Each small roller on a mecanum wheel needs a hub that runs on a fixed brass pin, 4.9 mm in diameter, between two flat metal faces 41.5 mm apart. A urethane tyre, 39 mm long, 16 mm across at the middle and 10.9 mm at its ends, is moulded onto the hub and must not creep along it. One roller at a time carries the wheel's load, up to about 60 N, with some thrust toward either face. It works indoors in dust, without grease, and should still turn freely in damp air. Yearly need: 3,600.

The hub is the bearing itself, so it is PA6, which runs dry on brass. The pressure is low: 60 N over 4.9 x 40.2 mm is 0.3 MPa. Nylon swells in damp air, so the bore is 5.2 mm, 0.3 mm over the pin, and the 40.8 mm length leaves 0.7 mm of end play.

At 3,600 a year a mould pays. The outside swells from 8 mm at the ends to a 10 mm belly in the middle. That double taper keys the tyre against creeping either way, and it is also the draft: the mould parts at the belly and each half draws off its own cone. A tapered pin from each half cores the bore, which is then drilled parallel.

The ends stand 0.9 mm beyond the tyre, so nylon takes the thrust and the urethane never rubs on the metal. The walls are 1.4 mm at the ends and 2.4 mm at the belly.

CAD program (build123d, mm):

```python
"""Roller core. Nylon bearing on the axle. Its belly keys the tyre both ways, and its ends stand out as thrust faces."""

from build123d import *

ROLLER_L = 39
CORE_D, CORE_BELLY, CORE_L, CORE_BORE = 8, 10, 40.8, 5.2  # play for nylon that swells


def outline(*corners):
    """A flat face through corners (u, v), or (u, v, radius) for a rounded one."""
    face = Face(Wire.make_polygon([c[:2] for c in corners]))
    for u, v, radius in (c for c in corners if len(c) == 3):
        face = face.fillet_2d(radius, [face.vertices().sort_by_distance((u, v, 0))[0]])
    return face if face.normal_at().Z > 0 else -face


half = [(CORE_BORE / 2, CORE_L / 2 - 0.3), (CORE_BORE / 2 + 0.3, CORE_L / 2), (CORE_D / 2, CORE_L / 2), (CORE_D / 2, ROLLER_L / 2)]
with BuildPart() as core:
    with BuildSketch(Plane.XZ):
        add(outline(*half, (CORE_BELLY / 2, 0), *[(r, -z) for r, z in reversed(half)]))
    revolve(axis=Axis.Z)

result = core.part
```
